From the rear and the sides, fingers must be kept out of a small chain drive at the back of a press brake. A motor is flanged to an upright plate, and its chain runs 23.5 mm off the plate's face to a ball screw 161.7 mm above the motor's axis. Over the chain, the upper sprocket measures 66 mm across and the lower one 48 mm. The screw's end stands 48.5 mm off the plate. Two pillars with M8 threads in their ends, 55 mm off the plate, stand on the line between the axes, 52 mm above and below the motor's axis. The plate ends 65 mm above that axis, and slides up or down by 6 mm, with motor and pillars, to tension the chain. Two gates close the machine's rear, and opening either cuts the motor's power. The guard has to come off for chain work with ordinary tools. We build 150 machines a year, each with one such drive.

Both pillars end on one plane beyond the screw's tip, so a flat-faced tray screwed to them covers the drive from the rear and the sides. It is folded from 1.5 mm DC01, laser cut and powder coated, with no tooling to buy.

Inside, the tray is 89 mm wide, which leaves 11.5 mm on each side of the chain on the larger sprocket. It reaches 47 mm above the screw's axis, for a gap of 12.5 mm at the top. The guard moves with the plate, so 6.5 mm of that is left with the plate at its lowest. At the bottom it goes 66 mm below the motor's axis, because the lower pillar stands at 52 mm and its screw needs sheet around it.

The four flanges make the tray 55 mm deep overall and stop 1.5 mm short of the motor's plate, so the tray seats on its pillars and not on its edges. The flanges meet at the corners over small reliefs, unwelded. Two 9 mm holes take the M8 screws, so two screws free the guard.

The tray alone doesn't keep every finger out. Its upper 144 mm stands above the motor's plate and is open toward the machine's front. The chain runs only 22 mm behind the flanges' edges, so a finger can reach round them from the side to the upper sprocket. There the gates protect, because the motor has no power while one is open. Their switches must never be bridged for work on this drive.

The model, in build123d:

```python
"""Drive guard, drawn from the middle of its rear face: y up, z toward the motor's plate. The motor's axis is at y = -71.35."""

from build123d import *

SIDES = (-1, 1)  # left, right
UP = (0, 0, 1)
LOW = (Align.CENTER, Align.CENTER, Align.MIN)
CUT = Mode.SUBTRACT
CLEAR = {3: 3.4, 4: 4.5, 5: 5.5, 6: 6.6, 8: 9, 10: 11, 12: 13.5, 16: 17.5, 24: 26, 30: 32}
HEAD = {2.5: 4.5, 3: 5.5, 4: 7, 5: 8.5, 6: 10, 8: 13, 10: 16, 12: 18, 16: 24, 24: 36}
COVER_T = 1.5
MOTOR_PLATE_T = 10
MOTOR_CHAIN_SPAN = 161.7
MOTOR_SPROCKET = 33.5
SCREW_X = 1146
SCREW_Z = 650
GAUGE_CHAIN_Y = 975
GAUGE_MOTOR_Y, GAUGE_MOTOR_Z = GAUGE_CHAIN_Y - MOTOR_SPROCKET, SCREW_Z - MOTOR_CHAIN_SPAN
DRIVE_GUARD_W, DRIVE_GUARD_Z, DRIVE_PILLAR_L = 92, (GAUGE_MOTOR_Z - 66, SCREW_Z + 47), 55  # over the motor's chain
DRIVE_PILLARS = [(SCREW_X, GAUGE_MOTOR_Y + MOTOR_PLATE_T, GAUGE_MOTOR_Z + s * 52) for s in SIDES]


def on(points, out, across=None):
    """Places at the points, with z along out and x along across."""
    return [Location(Plane(origin=p, z_dir=out, x_dir=across)) for p in points]


def rods(points, way, d, length, mode=Mode.ADD):
    with Locations(*on(points, way)):
        Cylinder(d / 2, length, align=LOW, mode=mode)


def drilled(points, way, d, depth):
    rods(points, way, d, depth, CUT)


def cleared(points, way, m, depth, sunk=0):
    """Clearance holes for screws of size m, counterbored by sunk."""
    drilled(points, way, CLEAR[m], depth)
    if sunk:
        drilled(points, way, HEAD[m] + (2 if m > 6 else 1), sunk)


def outline(corners):
    """A face from corners (u, v), or (u, v, radius) where one is rounded."""
    with BuildSketch(mode=Mode.PRIVATE) as shape:
        with BuildLine():
            Polyline(*[c[:2] for c in corners], close=True)
        make_face()
        for u, v, radius in [c for c in corners if len(c) == 3]:
            fillet(shape.vertices().sort_by_distance((u, v, 0))[0], radius)
    return shape.sketch


def rectangle(u, v, radius=0):
    (u0, u1), (v0, v1) = [s if isinstance(s, tuple) else (-s / 2, s / 2) for s in (u, v)]
    return outline([(*c, radius) if radius else c for c in ((u0, v0), (u1, v0), (u1, v1), (u0, v1))])


def prism(axis, section, span, mode=Mode.ADD):
    """Extrudes a section along an axis. It is drawn in (y, z) for X, (x, z) for Y and (x, y) for Z."""
    a, b = sorted(span) if isinstance(span, tuple) else (-span / 2, span / 2)
    plane = {"X": Plane.YZ.offset(a), "Y": Plane.XZ.offset(-b), "Z": Plane.XY.offset(a)}[axis]
    extrude(plane * (outline(section) if isinstance(section, list) else section), amount=b - a, dir=plane.z_dir, mode=mode)


def folded(path, t, radius=None):
    """The section of a sheet that lies to the left of a path, with bends of one inside radius."""
    radius, points = radius or t, [Vector(*p) for p in path]
    ways = [(b - a).normalized() for a, b in zip(points, points[1:])]
    near, far = [], []
    for p, a, b in zip(points, ways[:1] + ways, ways + ways[-1:]):
        q, turn = p + Vector(-a.Y - b.Y, a.X + b.X) * (t / (1 + a.dot(b))), a.cross(b).Z
        near.append((p.X, p.Y, radius + t * (turn > 0)) if turn else (p.X, p.Y))
        far.append((q.X, q.Y, radius + t * (turn < 0)) if turn else (q.X, q.Y))
    return outline(near + far[::-1])


def pan(w, h, depth, t):
    """A sheet tray with its outer face on z = 0 and four flanges toward +z, which meet corner to corner above a relief."""
    for axis, a, b in (("Y", w, h), ("X", h, w)):
        prism(axis, folded([(-a / 2, depth), (-a / 2, 0), (a / 2, 0), (a / 2, depth)], t), b - 4 * t)
        for s in SIDES:
            prism(axis, rectangle((s * a / 2, s * (a / 2 - t)), (2.5 * t, depth)), b - 2 * t - 0.4)


low, top = DRIVE_GUARD_Z
with BuildPart() as guard:
    pan(DRIVE_GUARD_W, top - low, DRIVE_PILLAR_L, COVER_T)
    cleared([(0, z - (low + top) / 2, 0) for x, y, z in DRIVE_PILLARS], UP, 8, COVER_T)

result = guard.part
```
